This is the removable floor of a small classroom robot car. It carries the electronics, which pupils should be able to see. 500 a year, dry indoor use.

Datum: car's centreline, midway between the axles; x across, y rearward, mm.
- It goes in from below between two walls 100 apart, which end at y -90.8 and 88.4.
- An upright front plate, y -85 to -82, has a tongue 40 wide that locates the floor.
- It is pulled up against four metal blocks with M3 threads at x ±28.2, y ±38.4. Screw heads are 5.7 across, 200 N each.
- M3 posts for two boards: x ±17.5 at y -62.5 and -27.5; x ±25 at y -16 and 6.
- Cell holder, 42 x 79, centred at y 47.5: M3 screws at x 0, y 23.5 and 53.5. Its finger opening, 36 x 20 at y 71.5, must stay open from below.
- Total load about 200 g.

The floor is a flat plate with holes, and pupils should see through it. 3 mm clear blue acrylic, laser-cut, does both and needs no tooling for 500 a year.

It is 99.4 mm wide, so it slides up with 0.3 mm free on each side. The tongue's slot is 40.3 x 3.3 mm and sets the position. The four main screw holes are therefore opened to 3.6 mm, so that the screws find their threads without fighting the tongue. Under a 5.7 mm head that leaves 15.3 mm², and 200 N presses with 13 MPa, which acrylic bears. Board and holder holes are 3.2 mm.

The finger window repeats the holder's 36 x 20 mm, with 4 mm corner radii so that no sharp corner starts a crack.

Strength is no issue. The hardest load is a thumb that presses a cell into its holder, taken as 30 N. Even at the rear edge, 49.6 mm behind the screws, the stress is 1488 N mm / 138 mm³ = 10.8 MPa, and acrylic breaks at about 70 MPa. The 2 N of weight alone gives 0.7 MPa there.

CAD program (CadQuery, mm):

```python
"""Floor."""

import cadquery as cq

SIDES = (-1, 1)
SHEET, SHEET_TOLERANCE = 3, 0.2  # each sheet is gauged before it is cut
SLOT_PLAY = SHEET_TOLERANCE + 0.1  # free at each wall, and in all in the tongue's slot; no cement here, the floor comes out
INNER_W = 100
HALF_W = INNER_W / 2
M3_HOLE = 3.2
WHEELBASE = 128
AXLE_Y = WHEELBASE / 2
SKIRT_Z = 14
HEEL = (88, SKIRT_Z)
FLOOR_FRONT = -88.5
FLOOR_CORNER_R, FLOOR_SCREW_HOLE = 1, 3.6
NOSE_Y = -85  # front face
NOSE_TONGUE_W = 40
BOX_HALF = 9.4
BOLT_X = 20.6
BOX_X = HALF_W - BOX_HALF
BLOCK_T = 6
BLOCK_STEP = 2.5  # each main screw lies this far from its metal block's middle, toward the middle of the car
BLOCK_X, BLOCK_Y = BOX_X - BOX_HALF - BLOCK_T / 2, AXLE_Y - BOLT_X - BLOCK_STEP
FLOOR_SCREWS = [(side * BLOCK_X, end * (BLOCK_Y - BLOCK_STEP)) for side in SIDES for end in SIDES]
DRIVER_Y = -45
DRIVER_HOLES = [(a * 17.5, b * 17.5) for a in SIDES for b in SIDES]
CONTROLLER_Y = -5
CONTROLLER_HOLES = [(a * 25, b * 11) for a in SIDES for b in SIDES]
HOLDER_Y = 47.5
HOLDER_SCREWS = [(0, -24), (0, 6)]
PUSH_WINDOW, PUSH_WINDOW_AT, PUSH_WINDOW_R = (36, 20), 24, 4  # through floor and holder: a finger pushes each cell's rear end up, to be drawn out at the tail

plate = (
    cq.Workplane("XY")
    .center(0, (FLOOR_FRONT + HEEL[0]) / 2)
    .rect(INNER_W - 2 * SLOT_PLAY, HEEL[0] - FLOOR_FRONT)
    .extrude(SHEET)
    .edges("|Z")
    .fillet(FLOOR_CORNER_R)
)
tongue_slot = (
    cq.Workplane("XY")
    .center(0, NOSE_Y + SHEET / 2)
    .rect(NOSE_TONGUE_W + SLOT_PLAY, SHEET + SLOT_PLAY)
    .extrude(SHEET)
)
plate = plate.cut(tongue_slot)
for y, holes in ((DRIVER_Y, DRIVER_HOLES), (CONTROLLER_Y, CONTROLLER_HOLES), (HOLDER_Y, HOLDER_SCREWS)):
    plate = plate.cut(cq.Workplane("XY").center(0, y).pushPoints(holes).circle(M3_HOLE / 2).extrude(SHEET))
plate = plate.cut(cq.Workplane("XY").pushPoints(FLOOR_SCREWS).circle(FLOOR_SCREW_HOLE / 2).extrude(SHEET))
push_window = (
    cq.Workplane("XY")
    .center(0, HOLDER_Y + PUSH_WINDOW_AT)
    .rect(*PUSH_WINDOW)
    .extrude(SHEET)
    .edges("|Z")
    .fillet(PUSH_WINDOW_R)
)
plate = plate.cut(push_window)

result = plate
```
